Users set the suction of a tabletop beauty machine with this knob, often without looking. Datum: the panel's top face on the spindle's axis. The round spindle is 5.95 mm across and ends at z = 12.0 at full suction. It climbs 0.67 mm over 300 degrees of turn to the gentlest setting. A nut and bush below reach z = 3.0 and 6.4 mm from the axis.

The knob must stop at both ends, so the spindle's needle is never forced. For that a fixed peg stands on the deck, up to z = 3.3, between radii of 8.4 and 10.8 mm, spanning 47 degrees. Its middle lies at 50 degrees from the x axis; the pointer should show -60 degrees at full suction. Scale marks start 13.4 mm from the axis. Allow for a hard twist of 0.5 N·m by damp fingers. We need 10,000 a year.

Damp fingers need grip, so the knob comes from fluted 6063 aluminium bar: 22 mm across, 44 flutes 0.4 mm deep. It is sawn, turned to 11.5 mm high, polished and anodised. At 22 mm it leaves the scale in view.

The bore is 6 mm and 9 mm deep. A radial M4 set screw, 4.5 mm up, grips the spindle at any angle, so the knob can be set against its stop with the needle seated.

A 1.98 mm hole, 5.5 mm deep, takes a pressed 2 mm steel pin 8.8 mm from the axis. Pin and peg together block 60 degrees and leave 300. The hole lies 140 degrees from the pointer dimple, which puts full suction at -60. A twist of 0.5 N·m loads the pin with 0.5/0.0088 = 57 N. With the pin 3 mm out and a lever of about 2 mm, that bends it to some 150 MPa, easy for steel. The stop load goes from knob to peg, past the set screw.

The model, in FreeCAD:

```python
"""Knob. Here z = 0 is its underside, which stands 3.8 mm above the panel at full suction; its dimple lies on +x, which then points to -60 degrees."""

import math

import FreeCAD as App
import Part
from FreeCAD import Vector

KNOB_D = 22
KNOB_H = 11.5
FLUTES = 44
FLUTE_DEPTH = 0.4
KNOB_BORE, KNOB_DEPTH, DIMPLE_R = 6, 9, 8
KNOB_TURN, KNOB_MAX = 300, -60  # its travel, and where its dimple points at full suction
SET_SCREW_D = 4
SET_SCREW_Z = 4.5
PIN_R = 8.8
PIN_HOLE = 1.98
PIN_DEPTH = 5.5
PEG_ANGLE = 50
STOP_PIN_ANGLE = PEG_ANGLE + (360 - KNOB_TURN) / 2 - KNOB_MAX

ORIGIN = Vector(0, 0, 0)
X_AXIS = Vector(1, 0, 0)
Z_AXIS = Vector(0, 0, 1)


def turned(*corners):
    """A round body about z through corners (diameter, z)."""
    profile = [(0, corners[0][1]), *[(d / 2, z) for d, z in corners], (0, corners[-1][1])]
    points = [Vector(x, 0, z) for x, z in profile]
    return Part.Face(Part.makePolygon(points + points[:1])).revolve(ORIGIN, Z_AXIS, 360)


def drilled(d, depth):
    """A blind hole from z = 0 down, with the drill's point."""
    return turned((0.02, -depth - 0.3 * d), (d, -depth), (d, 0))


def knob_blank():
    """The faces and chamfers that are turned on the knob."""
    return turned((KNOB_D - 1, 0), (KNOB_D + 0.4, 0.7), (KNOB_D + 0.4, KNOB_H - 1), (KNOB_D - 1.6, KNOB_H))


def knob_section():
    """The fluted profile that gives the knob its grip."""
    points = []
    for k in range(FLUTES):
        for part, depth in ((-0.2, 0), (0.2, 0), (0.5, FLUTE_DEPTH)):
            angle = math.radians((k + part) * 360 / FLUTES)
            radius = KNOB_D / 2 - depth
            points.append(Vector(radius * math.cos(angle), radius * math.sin(angle), 0))
    return Part.Face(Part.makePolygon(points + points[:1]))


bore = Part.makeCylinder(KNOB_BORE / 2, KNOB_DEPTH)
set_screw = Part.makeCylinder(SET_SCREW_D / 2, KNOB_D / 2, Vector(-KNOB_D / 2, 0, SET_SCREW_Z), X_AXIS)
dimple = drilled(1.5, 0.3).translated(Vector(DIMPLE_R, 0, KNOB_H))
stop_pin = (
    drilled(PIN_HOLE, PIN_DEPTH)
    .rotated(ORIGIN, X_AXIS, 180)
    .translated(Vector(PIN_R, 0, 0))
    .rotated(ORIGIN, Z_AXIS, STOP_PIN_ANGLE)
)

knob = (
    knob_section()
    .extrude(Vector(0, 0, KNOB_H))
    .common(knob_blank())
    .cut(bore)
    .cut(set_screw)
    .cut(dimple)
    .cut(stop_pin)
)

result = knob
Part.show(result)
```
